Behind the meeting edges of a sideboard's two doors stands an upright that closes the gap between them and joins the frame on which they shut. Design this upright.

Datum: its middle, halfway up.
- Two rails meet it from each side, centred 300 mm above and 300 mm below the datum. Each is 80 mm high and 30 mm thick, flush with the upright front and back. Their tenons are 9.8 mm thick, 50 mm tall and 20 mm long, central in the thickness.
- The doors leave a 3 mm gap in front, on the centre line.
- Door buffers sit on the rails, 35 mm either side of the centre line, and need 3.5 mm round their centres.
- A shelf's front edge lies directly behind; it doesn't rest on the upright.
- Room in height: 355 mm below the datum to 350 mm above.
- Load: at most 200 N downward from the sideboard's top.
- Indoors, 35 to 65 % relative humidity. Quantity: 300 a year.

Tenons arrive from both sides at the same height, so the width follows from them: two of 20 mm end to end, with 4 mm between, make 44 mm. That also hides the 3 mm door gap amply and stays clear of the buffers.

With tenons from both sides, one mortise cut right through serves two rails and keeps them in line. It is 10 mm wide and 50.2 mm tall, with 3 mm holes in the corners so that square tenons fit.

The stile is 680 mm long, level with the rails' outer edges. This leaves about 15 mm of wood beyond each mortise. In the 30 mm thickness, 10 mm stands on either side of the tenon. The section there is 44 × 20 = 880 mm², so 200 N is only 0.2 MPa.

I use ash, sawn from planed stock, mortised from both edges and rounded 1 mm along its length.

The model, in CadQuery:

```python
"""Centre stile."""

import cadquery as cq

DEPTH = 450
OVERHANG = 5
POST = 35
ARRIS_R = 1
CASE_Y = DEPTH / 2 - OVERHANG
INNER_Y = CASE_Y - POST
FIT = 0.2
RECESS = 9
PANEL_T = 6
TENON_T = 10
DOGBONE_D = 3
DOGBONE_IN = 1
OPENING_H = 250
INSIDE_DEPTH = 360
STILE_W = 44
FLOOR_Z = 215
SHELF_T = 20
STOP_H = 80
STOP_TENON_H = 50
BACK_Y = CASE_Y - RECESS - PANEL_T
FRAME_Y = BACK_Y - INSIDE_DEPTH
FRAME_T = INNER_Y + FRAME_Y
STILE_MORTISE = STILE_W / 2
SHELF_Z = FLOOR_Z + OPENING_H
MID_Z = SHELF_Z + SHELF_T / 2
STOP_OFF = MID_Z - FLOOR_Z + STOP_H / 2
STILE_L = 2 * STOP_OFF + STOP_H
SIDES = (-1, 1)


def dogbones(tenon_h):
    """The holes in the corners of a mortise, across and along it."""
    return [(i * (TENON_T / 2 - DOGBONE_IN), j * ((tenon_h + FIT) / 2 - DOGBONE_IN)) for j in SIDES for i in SIDES]


def mortise(tenon_h):
    """Its square ends set the height of the rail."""
    return (
        cq.Workplane("YZ")
        .rect(TENON_T, tenon_h + FIT)
        .extrude(STILE_MORTISE, both=True)
        .union(
            cq.Workplane("YZ")
            .pushPoints(dogbones(tenon_h))
            .circle(DOGBONE_D / 2)
            .extrude(STILE_MORTISE, both=True)
        )
    )


stile = cq.Workplane("XY").box(STILE_W, FRAME_T, STILE_L).edges("|Z").fillet(ARRIS_R)
for side in SIDES:  # through mortises
    stile = stile.cut(mortise(STOP_TENON_H).translate((0, 0, side * STOP_OFF)))

result = stile
```
